A rotary table for stone stands on an eight-sided housing. Please design the wall piece that closes the housing between its two door walls. Each housing takes two, so 120 a year.

The housing is 530 mm across flats, with its corners cut back 65 mm, and stands 476 mm high between a foot plate of 15 mm steel and a deck of 12 mm steel. Doors 260 mm wide are centred on two opposite sides, and no seam may run under them. The door walls begin wherever this piece ends.

The walls together carry 9.3 kN of table and stone, plus 1 kN sideways at 1.6 m above the foot. A motor hangs inside, and slurry runs down the outside.

Strength hardly matters here: the load puts about 2 MPa into a 6 mm wall. I keep 6 mm because the piece is welded to plates of 12 and 15 mm, and a thin sheet would burn and warp beside them.

The piece takes one side and one corner of the octagon, so a single laser-cut blank of S235 needs only two 45° bends. From seam to seam it has a flat of 355 mm, the corner face, and a return of 45 mm on the door side. This puts each seam 155 mm from the middle of its side: 25 mm clear of the door's edge, and on flat sheet instead of in a bend. The seams are plain butt joints with a root gap of 0.1 mm. Inside bend radius is 7.5 mm.

CAD program (FreeCAD, mm):

```python
"""Table shell."""

import FreeCAD as App
import Part
from FreeCAD import Vector

Z = Vector(0, 0, 1)
BEND_RADIUS = 1.25  # inside, in sheet thicknesses
SEAM = 0.1  # root gap of welded butt seams
TABLE_SHELL = (530, 65, 6, 476)
TABLE_SEAM = 155


def folded(points, thick, high):
    """Bent sheet, standing on its section: its outer corners run anticlockwise."""
    corners = [Vector(x, y, 0) for x, y in points]
    lefts = [Z.cross(b - a).normalize() for a, b in zip(corners, corners[1:])]
    inner = [p + (m + n) * (thick / (1 + m.dot(n))) for p, m, n in zip(corners, [lefts[0], *lefts], [*lefts, lefts[-1]])]
    outline = Part.makePolygon(corners + inner[::-1] + corners[:1])
    sheet = Part.Face(outline).extrude(Z * high)
    for line, radius in ((corners, BEND_RADIUS + 1), (inner, BEND_RADIUS)):
        middles = [p + Z * (high / 2) for p in line[1:-1]]
        bends = [e for e in sheet.Edges if any((e.CenterOfMass - p).Length < 0.01 for p in middles)]
        sheet = sheet.makeFillet(radius * thick, bends)
    return sheet


def quarter_shell(across, corner, thick, high, seam):
    """One side and one corner of an octagonal tube, from seam to seam."""
    half = across / 2
    return folded([(-seam + SEAM / 2, -half), (half - corner, -half), (half, corner - half), (half, -seam - SEAM / 2)], thick, high)


shell = quarter_shell(*TABLE_SHELL, TABLE_SEAM)

result = shell
Part.show(result)
```
